The gripper closes when a bronze push rod moves out 23.6 mm. We need the shaft that drives it, and the grip must hold with the power off. Zero is the gearmotor's face, plus toward the jaws.

A coupling with an 8 mm bore ends at 50 and has its set screw at 44; the motor's own shaft fills that bore up to 20. A bearing locknut, M10 x 0.75, sits from 52 to 56. Two 10 mm bore angular contact bearings, back to back, fill 56 to 72. The housing is bored 16 up to 77, and 12 beyond. The rod does not turn. It is tapped M8, 45 deep, and its open end stands at 82 when drawn back.

In a stall the rod pushes with 2,900 N while the motor gives 1.8 N m. It runs greased and dry. Make 20 a year.

One turned piece in 316 does the work of shaft and screw. A 14 mm collar at 72 takes the closing push, and the locknut draws both bearings against it, so the opening pull is held too. The 10 mm part between them has a short relief at 56, where the locknut's thread runs out.

The tail is 8 mm, from 34 to 50, with a flat for the set screw.

Ahead of the collar a neck of 6.2 gives the threading tool its run-out. It is the weakest section: 2,900 N gives 96 MPa and 1.8 N m adds 38 MPa of shear, together about 117 MPa.

The M8 thread runs from 79 to 124. With the rod fully out, 18 mm is still engaged, over twice the diameter. Its pitch of 1.25 makes a slope of 0.055, below the friction of greased bronze on steel, so the jaws cannot drive it back.

CAD program (FreeCAD, mm):

```python
"""Lead screw."""

import FreeCAD as App
import Part
from FreeCAD import Vector

BEARING_BORE = 10
BEARING_W = 8
SHOULDER_D = 14
MOTOR_SHAFT = 8
MOTOR_FLAT = 3.5
ACT_MOUNT_L = 56
COUPLING_END = 50
GRUB_Z = (12, 44)
GRUB_FLAT_L = 10
TAIL_Z = 34
ACT_COLLAR_Z = ACT_MOUNT_L + 2 * BEARING_W
LEAD_D = 8
LEAD_END = 124
C03 = 0.3
C05 = 0.5
HALF_SECTION = 210  # clear of the flat


def profile(*points):
    """The half section of a turned piece, from (diameter, z) points; a third item of a point chamfers that corner."""
    corners = [Vector(d / 2, 0, z) for d, z, *_ in points]
    outline = []
    for i, (corner, point) in enumerate(zip(corners, points)):
        if len(point) > 2:
            for other in (corners[i - 1], corners[(i + 1) % len(corners)]):
                outline.append(corner + (other - corner).normalize() * point[2])
        else:
            outline.append(corner)
    face = Part.Face(Part.makePolygon(outline + outline[:1]))
    return face.rotated(Vector(0, 0, 0), Vector(0, 0, 1), HALF_SECTION)


def output_tail(collar_l=3):
    """From the tail's end to the collar; a locknut draws both bearings against the collar."""
    tail, relief, journal = MOTOR_SHAFT - 0.02, BEARING_BORE - 1.2, ACT_MOUNT_L + 1.5
    return [(0, TAIL_Z), (tail, TAIL_Z, C05), (tail, COUPLING_END), (BEARING_BORE, COUPLING_END, C05), (BEARING_BORE, ACT_MOUNT_L), (relief, ACT_MOUNT_L), (relief, journal),
            (BEARING_BORE, journal), (BEARING_BORE, ACT_COLLAR_Z), (SHOULDER_D, ACT_COLLAR_Z), (SHOULDER_D, ACT_COLLAR_Z + collar_l, C03)]


def flat(at, z, length):
    return Part.makeBox(4, 20, length, Vector(at, -10, z - length / 2))


collar = ACT_COLLAR_Z + 3
section = profile(*output_tail(), (LEAD_D - 1.8, collar), (LEAD_D - 1.8, collar + 4), (LEAD_D, collar + 4), (LEAD_D, LEAD_END, C05), (0, LEAD_END))
screw = section.revolve(Vector(0, 0, 0), Vector(0, 0, 1), 360)
screw = screw.cut(flat(MOTOR_FLAT, GRUB_Z[1], GRUB_FLAT_L))

result = screw
Part.show(result)
```
